A camera gimbal hangs on four rubber dampers between two plates. One part must serve as either plate. Positions are in mm from its centre, x across and y fore and aft.

- Dampers at (±32.5, ±32.5): grooves 8.5 mm in diameter, flanges 14.6 mm.
- As the upper plate: M3 aircraft screws at (±12.5, ±22), their heads between the plates, where the controller's motor plugs leave 3.2 mm of height.
- As the lower plate: a motor with M2.5 threads at (±8, 0) and (0, ±9.5). Ten wires leave its 4.5 mm shaft bore at the centre, and three leads leave it at radius 13.5, 135° from +x.
- A 20 g controller is held by nylon M3 studs, 1.8 mm long, at (±22.5, ±22.5).
- A cable ring of 13.5 mm diameter sits at (25.6, -5.8), sunk 1 mm below the plate's face and tied to its edge.
- Each damper pulls with 6 N in a hard landing.
- Used outdoors in dry weather; low mass matters.
- 4,000 a year.

All the interfaces lie in one plane, so a flat laser-cut blank does both jobs, and 4,000 a year need no press tool. I use 1.52 mm 5052-H32, anodised. That is enough for three turns of M3 thread, which suits nylon studs carrying 20 g, and the 1.8 mm studs reach right through.

Each corner ends in a 14.6 mm eye round an 8.5 mm hole, so the damper's flange bears on 3 mm of metal all round. The weakest place is where the eye's neck meets the M3 hole and about 6.1 mm of width is left: 6 N × 13.4 mm gives 34 MPa, well below yield.

An 8 mm centre hole passes the ten wires. Four windows lighten the plate, and one of them lets the motor's leads through. The sides are notched to a 35 mm waist, which makes room for the cable ring; the rail between notch and window takes its tie. The outline is symmetrical both ways.

The model, in CadQuery:

```python
"""X plate."""

import math
import cadquery as cq

M2_5_CLEAR = 2.7
M3_D = 3
PLATE_T = 1.52
DAMPER_PITCH = 65
EYE_D = 14.6
EYE_HOLE = 8.5
EYE_NECK = 8.5
PLATE_EDGE = 26  # centre to the straight front and rear edges, and to the side shoulders
PLATE_SHOULDER = 17  # along the side, where the notch begins
PLATE_WAIST = 17.5
PLATE_WAIST_HALF = 6.5
PLATE_CORNER_R = 1.5
PLATE_BORE = 8  # the wires leave the yaw shaft here
ROW_Y = 22  # the rows of holes for the aircraft's screws: ISO 7380 button heads without washers, which stay 1.5 clear of the motor plugs
ROW_HOLES = ((7.5, 2.7), (12.5, 3.2))  # from the middle, diameter
ROW_SLOT = (4.2, 3.2)
WINDOW_R = 2.1
WINDOW_TIP = 23.7  # its corners' centres, along the diagonal
WINDOW_ROOT = 12.5  # its inner end, under the motor
WINDOW_RAIL_SIDE, WINDOW_ROW_SIDE = 1.3, 3.4  # its inner corners, either side of the diagonal
YAW_MOTOR_FEET = ((8, 0), (-8, 0), (0, 9.5), (0, -9.5))
BOARD_PITCH = 45


def square(pitch):
    return [(x * pitch / 2, y * pitch / 2) for x, y in ((-1, -1), (1, -1), (1, 1), (-1, 1))]


def plate_window():
    """The lightening window in the quarter of +x, +y."""
    centres = [(WINDOW_TIP, 0), (WINDOW_ROOT, WINDOW_ROW_SIDE), (WINDOW_ROOT, -WINDOW_RAIL_SIDE)]
    return (
        cq.Workplane("XY")
        .polyline(centres).close()
        .offset2D(WINDOW_R)
        .extrude(PLATE_T)
        .rotate((0, 0, 0), (0, 0, 1), 45)
    )


neck = EYE_NECK / math.sqrt(2)
eye = DAMPER_PITCH / 2
outline = [
    (0, 0), (PLATE_WAIST, 0), (PLATE_WAIST, PLATE_WAIST_HALF), (PLATE_EDGE, PLATE_SHOULDER), (PLATE_EDGE, PLATE_EDGE - neck),
    (eye + neck / 2, eye - neck / 2), (eye - neck / 2, eye + neck / 2), (PLATE_EDGE - neck, PLATE_EDGE), (0, PLATE_EDGE),
]


def is_corner(edge):
    c = edge.Center()
    return c.x > 0.01 and c.y > 0.01 and c.x + c.y < 2 * eye - 0.01


plate = (
    cq.Workplane("XY")
    .polyline(outline).close()
    .extrude(PLATE_T)
    .union(cq.Workplane("XY").center(eye, eye).circle(EYE_D / 2).extrude(PLATE_T))
    .edges("|Z").filter(is_corner).fillet(PLATE_CORNER_R)
    .cut(plate_window())
)
plate = plate.mirror("YZ", union=True)
plate = plate.mirror("XZ", union=True)

plate = (
    plate.faces(">Z").workplane(origin=(0, 0, 0))
    .hole(PLATE_BORE)
    .pushPoints(square(DAMPER_PITCH)).hole(EYE_HOLE)
    .pushPoints(YAW_MOTOR_FEET).hole(M2_5_CLEAR)
)
for off, d in ROW_HOLES:
    plate = plate.rarray(2 * off, 2 * ROW_Y, 2, 2).hole(d)
plate = (
    plate.pushPoints([(0, -ROW_Y), (0, ROW_Y)]).slot2D(*ROW_SLOT, 90).cutThruAll()
    .pushPoints(square(BOARD_PITCH)).hole(M3_D)  # M3, for the standoffs
)

result = plate
```
